- Job: end the swing of a hand-moved jib crane, at 100° or more to each side of straight ahead. It sits at the rear of a fixed ring on the column.
- Datum: column axis and the ring's underside.
- Ring: 270 mm outside diameter, 50 mm high. Two M10 threads, 18 mm deep, enter its underside 124 mm from the axis and 15 mm to each side of the rear centre line.
- Column: pipe of 220 mm, up to 222.2 mm with its tolerance.
- What hits it: one of two steel rollers, 90 mm diameter. Their axes run 180 mm from the column axis, 45° to each side of the arm. They span heights of 10 to 80 mm.
- Load: a 200 N push at 2.84 m, which is 570 N m about the column, from either side.
- Indoors; must be easy to see. 150 a year.

A roller meets this part partly above the ring, so a block screwed only to the underside would be tipped. It therefore straddles the ring: a 20 mm jaw below, a 50.5 mm gap over the 50 mm ring, and a jaw of 49.5 mm above. Its back face lies 115 mm from the axis and clears the largest pipe by 3.9 mm. That is too little for the fillet weld between ring and pipe: with legs of 6 mm it reaches 117.1 mm from the axis, 2.1 mm too far for square jaws. Each jaw therefore has a 5 mm chamfer along its back edge next to the ring. It clears that weld by about 2 mm, so the weld can run all round, above and below the ring; the ring's designer is asked to keep its legs to 6 mm. The lower chamfer nicks the mouths of the screw holes at the back, by up to 1.5 mm of their 20 mm depth. The screw nearer the pushing roller can bear on that side, with about 3.7 kN; on the 18.5 mm left that is 20 MPa, which S235 bears easily.

It is sawn from S235 flat bar, and the gap and the two chamfers are milled. At 60 mm wide, with outer edges rounded to 10 mm, it stops the rollers at about 111° each way. It stands 120 mm high and covers the rollers' full height.

Two M10 screws pull the lower jaw up against the ring. At about 25 kN and a friction of 0.15 each holds 3.75 kN. The roller pushes with 570 N m / 0.150 m = 3.8 kN, on a line 27.3 mm outside the middle of the screws, and so also twists the block with 104 N m. On screws 30 mm apart, push and twist add up to about 4.2 kN at the worse one. Friction alone may thus not hold: the block can shift by half a millimetre at each screw, until the screws bear in their 11 mm holes. There 4.2 kN is 72 MPa of shear in an M10 thread, which class 8.8 bears easily. Thread-locker keeps the screws from working loose. The block is painted red.

The part in FreeCAD (millimetres):

```python
"""Stop block. Straddles the roller ring and is screwed up against it; x points away from the column.
x = 0 is the back face, 115 mm from the column axis; z = 0 is the block's underside, 20 mm below the ring's."""

import FreeCAD as App
import Part
from FreeCAD import Vector

CLEAR = {3: 3.4, 4: 4.5, 5: 5.5, 6: 6.6, 8: 9, 10: 11, 12: 13, 16: 17.5}  # clearance holes for metric screws
RING_D = 270
RING_H = 50
BLOCK_R, BLOCK_DEEP, BLOCK_W, BLOCK_H, BLOCK_JAW, BLOCK_ROUND = 115, 50, 60, 120, 20, 10
BLOCK_GAP, BLOCK_JAW_DEEP = 0.5, RING_D / 2 - BLOCK_R + 0.5  # the upper jaw's play on the ring, and the jaws' depth
BLOCK_CHAMFER = 5  # of both jaws, over the weld between ring and pipe
BLOCK_SCREWS = [(9, -15), (9, 15)]


def hole(d, depth, places):
    """Holes into the faces at these places."""
    return [Part.makeCylinder(d / 2, depth, place, Vector(0, 0, -1)) for place in places]


def on_top(points, z):
    return [Vector(x, y, z) for x, y in points]


upper_jaw = BLOCK_JAW + RING_H + BLOCK_GAP
profile = [
    (0, 0),
    (0, BLOCK_JAW - BLOCK_CHAMFER),  # the back edges next to the ring are chamfered
    (BLOCK_CHAMFER, BLOCK_JAW),
    (BLOCK_JAW_DEEP, BLOCK_JAW),
    (BLOCK_JAW_DEEP, upper_jaw),
    (BLOCK_CHAMFER, upper_jaw),
    (0, upper_jaw + BLOCK_CHAMFER),
    (0, BLOCK_H),
    (BLOCK_DEEP, BLOCK_H),
    (BLOCK_DEEP, 0),
    (0, 0),
]
wire = Part.makePolygon([Vector(x, -BLOCK_W / 2, z) for x, z in profile])
block = Part.Face(wire).extrude(Vector(0, BLOCK_W, 0))

front_edges = [
    e for e in block.Edges
    if abs(e.CenterOfMass.x - BLOCK_DEEP) < 0.01 and abs(e.Length - BLOCK_H) < 0.01
]
block = block.makeFillet(BLOCK_ROUND, front_edges)
block = block.cut(hole(CLEAR[10], BLOCK_JAW, on_top(BLOCK_SCREWS, BLOCK_JAW)))

result = block
Part.show(result)
```
